- Gives a small cat toy its grip on wood, tile and short rugs. It also has to stay on when a cat claws at it.
- Seat: an ABS rim 7.4 mm wide, 30 mm across near its middle and tapering 1.3° to both sides. A rib runs round the middle, 0.6 mm high, 1.8 mm wide at its foot and 1 mm at its top.
- The toy's body, 32 mm across and centred on the axle, must clear the floor by at least 1.5 mm when level, whichever side is up. The wheel may be at most 40 mm across and 9 mm wide.
- The toy weighs 45 g on two wheels and turns on the spot. Drive: up to 5.6 mN m per wheel.
- Colour is moulded in. Dry indoor use. 200,000 a year.

Clearance sets the diameter: 36 mm leaves 2 mm under the 32 mm body and stays below the 40 mm limit.

TPU grips, resists claws, and is elastic enough to be stretched over the rim's rib without adhesive. The free bore is 29.36 mm, so on the 30 mm seat the tyre is stretched by 2 %. A groove in the bore takes the rib and keeps the tyre from being rolled off sideways.

The section is part of a circle 7.6 mm across, so the crown is fully round. It touches the floor on a narrow line, which scrubs less when the toy turns on the spot, and it offers a claw no edge. About 3.3 mm of material lies over the seat.

The mould parts round the crown, where a line 0.05 mm high remains, and the groove strips off the core.

The part in CadQuery (millimetres):

```python
"""Tyre, about the axle as z. z = 0 is the toy's centre plane, 17.7 mm from the tyre's middle."""

import math
import cadquery as cq

DRAFT = 1.0
MOULD_LINE_H, MOULD_LINE_W = 0.05, 0.2
TYRE_D, TYRE_W, TYRE_X = 36, 7.6, 17.7
RIM_D = 30
RIM_W = 7.4
DOME_X = 25
TYRE_RIB_W, TYRE_RIB_H, TYRE_GRIP = 1.4, 0.6, 0.32


def tyre_seat(grip):
    """Radius and height along the rim's outside: the 1° draft is reckoned from its middle, where the rib runs round, and comes to 1.3° beside the rib."""
    r, half, rib = RIM_D / 2 + grip, RIM_W / 2, TYRE_RIB_W / 2
    side = [(r - half * math.tan(math.radians(DRAFT)), half), (r, rib + 0.2), (r + TYRE_RIB_H, rib - 0.2)]
    return [(a, TYRE_X - b) for a, b in side] + [(a, TYRE_X + b) for a, b in side[::-1]]


crown = TYRE_D / 2 - MOULD_LINE_H - TYRE_W / 2
seat = tyre_seat(-TYRE_GRIP)

mould_line = (
    cq.Workplane("XZ")
    .center(crown, TYRE_X)
    .rect(TYRE_W + 2 * MOULD_LINE_H, MOULD_LINE_W)
    .revolve(360, (-crown, 0, 0), (-crown, 1, 0))
)
rim = (
    cq.Workplane("XZ")
    .polyline([(0, 0), (seat[0][0], 0), *seat, (seat[-1][0], DOME_X), (0, DOME_X)])
    .close()
    .revolve(360, (0, 0, 0), (0, 1, 0))
)
tyre = (
    cq.Workplane("XZ")
    .center(crown, TYRE_X)
    .circle(TYRE_W / 2)
    .revolve(360, (-crown, 0, 0), (-crown, 1, 0))
    .union(mould_line)
    .cut(rim)
)

result = tyre
```
